- Job: one of six legs inside the base of a 130 kg benchtop machine. It carries the frame's weight past the sheet-metal floor to a rubber foot.
- Datum: the upper face of the floor, on the leg's axis.
- Above: a flat bar, 20 wide, with its underside at 82. An M8 screw comes down through it on the axis and stands 14 out of the underside.
- Below: the floor is 1.5 thick, with an 11 hole. The foot's M10 stud comes up through it and stands 18.5 above the datum.
- Load: on an uneven bench three legs may carry everything. The six stand in two rows of three, with the weight about midway between the rows, so a leg that bears alone in its row carries half: 130 × 9.81 / 2 = 638 N.
- The six must be equally long, or the frame is twisted when it is screwed down.
- Indoors, dry. 720 a year.

Strength hardly matters here: 638 N on the smaller seat, about 470 mm² under the 20 mm bar, is 1.4 MPa. What counts is a square, broad seat and six equal lengths. So I turn the post from 30 mm aluminium bar, 82 long, with both ends faced. The 30 mm end clamps the thin floor against the foot over a wide ring, and covers the full width of the 20 mm bar above.

Both screws end in the post itself, so no loose nut has to be held inside the base. The M8 thread is 18 deep for the 14 that arrives, and the M10 thread 22 deep for 18.5. With their run-outs the two holes take up 48 of the 82, so they never meet. A 0.5 chamfer breaks each end's edge. Anodising finishes it.

The model, in CadQuery:

```python
"""Post."""

import cadquery as cq

PITCH = {3: 0.5, 4: 0.7, 5: 0.8, 6: 1, 8: 1.25, 10: 1.5, 12: 1}
LEAD_IN = 0.5
SHEET = 1.5
BELLY = 35
DECK = 210
UNDER_DECK = DECK - SHEET
BAR_H = 50
BAR_Z = UNDER_DECK - BAR_H
SIDE_BAR_H = 40
POST_D = 30
POST_H = BAR_Z - SIDE_BAR_H - BELLY - SHEET


def blind_tap(body, face, m, depth):
    return (
        body.faces(face)
        .workplane()
        .cboreHole(round(m - PITCH[m], 1), m, depth, depth + 3 * PITCH[m])
    )


post = cq.Workplane("XY").circle(POST_D / 2).extrude(POST_H).edges("%CIRCLE").chamfer(LEAD_IN)
post = blind_tap(post, ">Z", 8, 18)
post = blind_tap(post, "<Z", 10, 22)

result = post
```
